The elbow housing of a manipulator arm is a welded steel box of 10 mm plates, open at front and back. The forearm's hub is welded into the two decks near the front, and the pins that join the housing to the arm sit in the side cheeks, behind the box. With the forearm out to one side, a 10 kN m moment twists the box about the arm's length, and the open ends would let it lozenge. Design the wall that closes the back. Taking the lower deck's upper face and the housing's mid-plane as datum, the upper deck begins 169 mm up and the side cheeks' inner faces stand 150 mm to each side. A hose clip is to be screwed to the wall's rear with one M5 screw, on the mid-plane and 135 mm up. A nut on the far side would be hard to reach. Yearly need: 100.

A wall across the back keeps the four plates square to one another, and it works in shear. The middles of the decks and cheeks enclose about 310 x 179 mm. The hub hands the 10 kN m to the decks as a sideways pair of forces 179 mm apart, about 56 kN each. With no wall at the front, all of that can come to this one, and over 310 mm it gives a shear flow of about 180 N/mm.

A flat rectangle of S355, 300 x 169 mm, fills the opening and is welded along all four edges. At 10 mm thick it sees only about 18 MPa. A thinner plate would carry that too, but 10 mm matches its neighbours for welding and comes off the same sheet.

The thickness also serves the hose clip. An M5 thread tapped straight through is two diameters long. The clip's 12 mm screw, through a 5 mm foot, fills 7 mm of it, which is ample for a hose, so no nut or welded boss is needed inside the box. The laser cuts the outline, and drilling and tapping the one hole is the only other work.

The part in CadQuery (millimetres):

```python
"""Elbow web."""

import cadquery as cq

CHEEK_Y = 150
ELBOW_PLATE_T = 10
ELBOW_TOP_Z = 14
ELBOW_LOW_Z = -165
ELBOW_WEB_H, WEB_CLIP = ELBOW_TOP_Z - ELBOW_LOW_Z - ELBOW_PLATE_T, (0, 135)
tap = 5  # M5, threaded right through the plate

result = (
    cq.Workplane("XY")
    .box(2 * CHEEK_Y, ELBOW_WEB_H, ELBOW_PLATE_T, centered=(True, False, False))
    .faces(">Z")
    .workplane(origin=(*WEB_CLIP, ELBOW_PLATE_T))
    .hole(tap)
)
```
